One side of a service cart's cabinet needs a removable cover that also holds an oil-bottle recess weighing under 2 kg when filled. From the cabinet's lower rear corner, y runs forward and z up. The roof is at z 700 back to front as far as y 112, then falls to y 170, z 673. The leaning front runs from there to y 256, z 186, where a hose pocket slopes back to y 230 at the foot. A 31.75 mm frame tube lies below, its top at z 0, and begins to curve upward at y 217. M6 nuts wait in the cabinet's rear and front flanges, at y 11.5, z 51, 251, 451 and 651, and at (213, 108), (214, 358) and (166, 628). The recess opens 153 × 201 mm, centred on y 111.5, z 354.6. Oil and knocks are normal; 2,000 are needed yearly.

The cabinet's flanges already stiffen the edges, so this cover can stay flat. I cut it by laser from 1.21 mm DC01 sheet. The outline is irregular, and at 2,000 a year a blanking tool isn't needed.

The outline follows the roof, the leaning front and the pocket, so the same sheet also closes the pocket's end. The lower edge rests level with the tube as far as y 210, then rises 3 mm toward the front corner to clear the tube's bend.

Seven 6.6 mm holes leave 0.3 mm of play around each M6 screw for folding errors in the cabinet.

The window is 153 × 201 mm, the recess's inside size. The recess's walls therefore end behind the sheet, where they can be welded out of sight before coating.

CAD program (FreeCAD, mm):

```python
"""Left panel. Here z is measured from the ground: the cabinet's lower rear corner is at y 0, z 283.875 (DECK)."""

import math
import FreeCAD as App
import Part
from FreeCAD import Vector

RIGHT = Vector(1, 0, 0)
SHEET = 1.21
PLATE = 3.04
CLEAR = {2.5: 2.7, 3: 3.4, 4: 4.5, 5: 5.5, 6: 6.6, 8: 9, 12: 12.5}
TUBE_D = 31.75
TUBE_R = TUBE_D / 2
RAIL_Z = 268
RAIL_FRONT = 312
LEAN = 10
DECK = RAIL_Z + TUBE_R
CROSS_WASHER = (18, 6.4, 1.6)  # large M6 washer, also used as a shim: outside, bore and thickness
SHIM_T = CROSS_WASHER[2]
CAB_TOP = 984
CAB_DEPTH = 229
ROOF_Y = 112
BROW_Z = 957
POCKET_Z = 470
SCREW_IN = 11.5
TOE_Y, TOE_RISE = 210, 3  # the front corners clear the rails' bends
FRONT_SETBACK = (TUBE_R + PLATE + SHIM_T) / math.cos(math.radians(LEAN))


def front_y(z):
    """The cabinet's leaning front, just behind the uprights."""
    return RAIL_FRONT - FRONT_SETBACK - (z - RAIL_Z) * math.tan(math.radians(LEAN))


SIDE_SCREWS_REAR = [(SCREW_IN, 335 + 200 * k) for k in range(4)]
SIDE_SCREWS_FRONT = [(213, 392), *((front_y(z) - SCREW_IN, z) for z in (642, 912))]
SIDE_SCREWS = SIDE_SCREWS_REAR + SIDE_SCREWS_FRONT
RECESS_Y = 111.5
RECESS_Z = 638.5
RECESS_W = 153
RECESS_H = 201


def side_blank():
    points = [(0, DECK), (TOE_Y, DECK), (CAB_DEPTH + SHEET, DECK + TOE_RISE), (front_y(POCKET_Z), POCKET_Z), (front_y(BROW_Z), BROW_Z),
              (ROOF_Y, CAB_TOP), (0, CAB_TOP)]
    corners = [Vector(0, y, z) for y, z in points]
    blank = Part.Face(Part.makePolygon(corners + corners[:1])).extrude(RIGHT * SHEET)
    holes = [Part.makeCylinder(CLEAR[6] / 2, SHEET, Vector(0, y, z), RIGHT) for y, z in SIDE_SCREWS]
    return blank.cut(holes)


recess = Part.makeBox(SHEET, RECESS_W, RECESS_H,
                      Vector(0, RECESS_Y - RECESS_W / 2, RECESS_Z - RECESS_H / 2))
panel = side_blank().cut(recess)

result = panel
Part.show(result)
```
